Design the output rod of a linear actuator, which pushes and pulls 200 N and slides out into dust and splashes. Distances run forward from its rear face. A bronze nut screws in there by an M6 × 0.5 thread and seats on that face; its neck, thread and nose reach 4.1 mm in and are at most 6 mm across. The 4 mm lead screw passes through the nut and reaches up to 33.8 mm. A plastic guide, 11.3 mm wide and 7.2 mm high, from 5.8 mm below the rod's axis to 1.4 mm above it, is moulded round the rear end up to 4.8 mm and must take the rod's torque. At 4.9 mm a shoulder must strike the front bush, whose 5.5 mm bore guides the rod. The tip, at 42.8 mm, takes an M3 fitting with a tongue 3.2 mm wide and 1.6 mm deep, which runs along the guide's width. We make 5,000 a year.

The rod must be hollow for the screw, smooth for the bush and resistant to splashes, so it is turned from 303 stainless bar.

It runs at 5.45 mm in the 5.5 mm bush. The 4.3 mm bore is 34 mm deep and clears the screw's end by 0.2 mm. The wall that remains sees 200 / 8.8 mm² = 23 MPa in tension. The M3 hole comes from the other end and stops about 1 mm short of the bore, so water cannot reach the screw through it.

The rear head is 7.4 mm across, which leaves 0.7 mm round the nut's thread. Its front face is the stop shoulder. Two lugs, 9.8 mm across, key the head in the plastic guide against rotation, and a 1.2 mm groove in them keys it lengthwise.

The tip's notch is 3.3 mm wide and 1.7 mm deep. It is milled in jaws that nest on the lugs, which sets it along the guide's width.

CAD program (build123d, mm):

```python
"""Rod. Hollow for the lead screw; the tip takes an M3 fitting, which the notch keeps from turning.
The head's lugs lie in line with the notch: they clock it, and pass the fitting's torque to the plastic guide."""

import math
from build123d import *

LENGTH = 57.4
STOP_X = 17.3
OVERRUN = 0.2  # from each end of the travel to its hard stop
RETRACTED = 3.8
ROD_D = 5.5
ROD_PLAY = 0.05
TIP_D, TIP_L, TIP_NOTCH = 5.0, 1.7, 3.3
TIP_THREAD, TIP_PITCH, TIP_THREAD_L, TIP_DRILL_L = 3, 0.5, 5.7, 6.6  # M3 for the rod-end fitting
HEAD_D, HEAD_L, LUG_D, LUG_FLANK = 7.4, 4.9, 9.8, 45  # the head has a pointed lug on each side
LUG_GROOVE_D, LUG_GROOVE_W = 8.2, 1.2  # keys the plastic guide along the rod
ROD_BORE, ROD_BORE_L = 4.3, 34
NUT_THREAD, NUT_PITCH, NUT_TAP_L, NUT_SOCKET_L = 6, 0.5, 3.5, 4.25
FLANGE_L = 0.9
NUT_IN_X = STOP_X + OVERRUN
ROD_L = LENGTH + RETRACTED - (NUT_IN_X + FLANGE_L)
SIDES = (-1, 1)


def outline(points, radii=None):
    """A polygon; radii rounds the corners that it names by their place in the list."""
    with BuildSketch(mode=Mode.PRIVATE) as sketch:
        Polygon(*points, align=None)
        for k, radius in (radii or {}).items():
            fillet(sketch.vertices().sort_by_distance(points[k])[0], radius)
    return sketch.sketch.face()


def symmetric(half):
    """The whole outline from its right half."""
    return [*half, *((-u, v) for u, v in reversed(half))]


def prism(face, plane, depth, mode=Mode.ADD):
    """Extrudes a face from a plane, along its normal or, with a negative depth, against it."""
    return extrude(plane * face, amount=abs(depth), dir=plane.z_dir * math.copysign(1, depth), mode=mode)


def block(x, y, z, mode=Mode.ADD):
    with Locations((sum(x) / 2, sum(y) / 2, sum(z) / 2)):
        return Box(abs(x[1] - x[0]), abs(y[1] - y[0]), abs(z[1] - z[0]), mode=mode)


def peg(plane, d, depth, mode=Mode.ADD, draft=0, lead=0):
    """A round boss, or with Mode.SUBTRACT a hole, from a plane's origin; lead is a chamfer at its mouth."""
    r, way = d / 2, math.copysign(1, depth)
    mouth = [(r + lead, 0), (r, way * lead)] if lead else [(r, 0)]
    section = outline([(0, 0), *mouth, (r - abs(depth) * math.tan(math.radians(draft)), depth), (0, depth)])
    return revolve(plane * (Plane.XZ * section), Axis(plane.origin, plane.z_dir), mode=mode)


def turned(points, mode=Mode.ADD):
    """Revolves an outline of (radius, z) about the piece's axis."""
    return revolve(Plane.XZ * outline(points), Axis.Z, mode=mode)


def head_section():
    """Round over and under the nut, with a lug on each side between two tangent flanks."""
    r, angle = HEAD_D / 2, math.radians(LUG_FLANK)
    with BuildSketch(mode=Mode.PRIVATE) as sketch:
        Circle(r)
        add(outline(symmetric([(r * math.cos(angle), -r * math.sin(angle)), (r / math.cos(angle), 0), (r * math.cos(angle), r * math.sin(angle))])))
        Circle(LUG_D / 2, mode=Mode.INTERSECT)
    return sketch.sketch.face()


def rod_head():
    with BuildPart(mode=Mode.PRIVATE) as head:
        prism(head_section(), Plane.XY, HEAD_L)
        low, high = ((HEAD_L + s * LUG_GROOVE_W) / 2 for s in SIDES)
        turned([(LUG_GROOVE_D / 2, low), (LUG_D, low), (LUG_D, high), (LUG_GROOVE_D / 2, high)], Mode.SUBTRACT)
    return head.part


cut, r = Mode.SUBTRACT, (ROD_D - ROD_PLAY) / 2
cone = math.tan(math.radians(20))
with BuildPart() as rod:
    add(rod_head())
    turned([(0, HEAD_L), (r, HEAD_L), (r, ROD_L - TIP_L - 0.3), (TIP_D / 2, ROD_L - TIP_L), (TIP_D / 2, ROD_L), (0, ROD_L)])
    peg(Plane.XY, NUT_THREAD, NUT_TAP_L, cut)
    peg(Plane.XY, NUT_THREAD - NUT_PITCH, NUT_SOCKET_L, cut)
    turned([(0, 0), (ROD_BORE / 2, 0), (ROD_BORE / 2, ROD_BORE_L), (0, ROD_BORE_L + cone * ROD_BORE / 2)], cut)
    core = (TIP_THREAD - TIP_PITCH) / 2
    peg(Plane.XY.offset(ROD_L), TIP_THREAD, -TIP_THREAD_L, cut)
    turned([(0, ROD_L), (core, ROD_L), (core, ROD_L - TIP_DRILL_L), (0, ROD_L - TIP_DRILL_L - cone * core)], cut)
    block((-ROD_D, ROD_D), (-TIP_NOTCH / 2, TIP_NOTCH / 2), (ROD_L - TIP_L, ROD_L), cut)

result = rod.part
```
